Binder rings come in two halves that meet above the middle of the spine. Design one half. Positions are for the shut ring, in mm, from the spine's centre line (x) and inner face (z).

- It stands on a plate 0.8 thick that slopes 9° down toward the centre, in a 1.9 square hole with 0.5 corner radii, centred at x = 3.8, z = 1.3. It may not turn or pull out.
- The plate swings it 20° outward about x = 6.32, z = 1.7.
- It passes a slot, 5 across the spine and 2.5 along it, centred at x = 4.8, z = 3.7 and facing 32° outward.
- A straight 10 mm stack lies on z = 5.3, with 6 mm holes 12 mm from the edge.
- The cover stands at x = 9.6.
- The halves meet at x = 0 without a sideways step, gaping 0.2 at most.
- It must still shut after 30 N sideways at its open tip.
- Damp hands; 4,000,000 a year.

A wire former makes this piece complete from coil, which suits 4,000,000 a year, so all its bends lie in one plane. The wire is low-carbon steel, drawn to a yield of about 500 MPa and nickel plated.

The 30 N pull bends the wire above its foot with about 490 N mm. Wire of 2 mm folds at 667 N mm, though its skin yields from 390, so a slight set must be tested for. Wire of 1.8 mm would fold at 486.

The top is an arc of 7.5 mm inside radius, centred 9.4 mm above the spine. It clears the stack by 0.1 mm and keeps the outside at x = 9.5, within the cover. Bends of 5.5 and 2 mm radius lead the wire down through the slot.

A 2.6 mm collar stands on the plate. Below it, a square tenon fills the hole and is staked to a 2.8 mm head. The tip's teeth mesh on three flanks, which stop a sideways step.

The model, in CadQuery:

```python
"""Half ring. As it stands shut, its toothed tip meshing with its own copy. Until it is staked, its tenon has a tail in place of the head."""

from math import acos, cos, radians, sin
import cadquery as cq

WIDTH = 14.4
CROWN_Z = 5.3
WALL = 0.28
SEAT_R, SEAT_Z = 0.6, 1.7  # the groove in which a plate rocks
SEAT_X = WIDTH / 2 - WALL - SEAT_R
TILT = radians(9)
PLATE_T = 0.8
HOLE, HOLE_R = 1.9, 0.5  # square, so that a ring cannot turn
WIRE, RING_D = 2, 15
BELLY_R, ANKLE_R = 5.5, 2  # they lift the ring a little, so that it shuts over a straight stack of 10 mm
FOOT_X = 3.8
COLLAR_D, STAKE_D, STAKE_H = 2.6, 2.8, 0.4  # the shoulder that stands on the plate, and the head staked below it
TENON = HOLE - 0.1  # the square foot, before staking swells it
TOOTH_H, TOOTH_W, TOOTH_R = 0.3, 0.7, 0.2  # the tips mesh on three flanks, which lock both ways along the spine
RING_R = (RING_D + WIRE) / 2
HOLE_X = (FOOT_X - SEAT_X) / cos(TILT)
FOOT_L = PLATE_T / 2 + STAKE_H
ANKLE_X = FOOT_X - FOOT_L * sin(TILT) + ANKLE_R * cos(TILT)  # its centre
ANKLE_Z = SEAT_Z + HOLE_X * sin(TILT) + FOOT_L * cos(TILT) + ANKLE_R * sin(TILT)
BELLY = acos((ANKLE_X + BELLY_R - RING_R) / (ANKLE_R + BELLY_R))
RING_Z = ANKLE_Z + (ANKLE_R + BELLY_R) * sin(BELLY)  # the centre of the ring
SEAT = cq.Plane((SEAT_X, 0, SEAT_Z), (cos(TILT), 0, sin(TILT)), (-sin(TILT), 0, cos(TILT)))  # a right-hand plate in the housing, shut
tail = 0

# the top of the plate, over the middle of a hole
top = cq.Plane(SEAT.toWorldCoords((HOLE_X, 0, PLATE_T / 2)), SEAT.xDir, SEAT.zDir)
side = TENON if tail else HOLE

run = (
    cq.Workplane("XZ")
    .moveTo(top.origin.x, top.origin.z)
    .line(-STAKE_H * sin(TILT), STAKE_H * cos(TILT))
    .tangentArcPoint((ANKLE_X - ANKLE_R * cos(BELLY), ANKLE_Z + ANKLE_R * sin(BELLY)), relative=False)
    .tangentArcPoint((RING_R, RING_Z), relative=False)
    .tangentArcPoint((0, RING_Z + RING_R), relative=False)
    .line(-2 * TOOTH_H, 0)
)
ring = cq.Workplane(top).circle(WIRE / 2).sweep(run)

zigzag = [(TOOTH_H * (-1) ** k, TOOTH_W * (k + 0.5)) for k in range(-2, 2)]
teeth = (
    cq.Workplane("XY", origin=(0, 0, CROWN_Z))
    .polyline(zigzag + [(-WIRE, WIRE), (-WIRE, -WIRE)])
    .close()
    .extrude(RING_D)
    .edges("|Z")
    .filter(lambda e: abs(e.Center().y) < TOOTH_W)
    .fillet(TOOTH_R)
)
ring = ring.cut(teeth)

collar = cq.Workplane(top).circle(COLLAR_D / 2).extrude(STAKE_H)
square = cq.Sketch().rect(side, side).vertices().fillet(HOLE_R)
tenon = cq.Workplane(top).placeSketch(square).extrude(-PLATE_T - tail)
ring = ring.union(collar).union(tenon)
if not tail:
    head = cq.Workplane(top).workplane(offset=-PLATE_T).circle(STAKE_D / 2).extrude(-STAKE_H)
    ring = ring.union(head)

result = ring
```
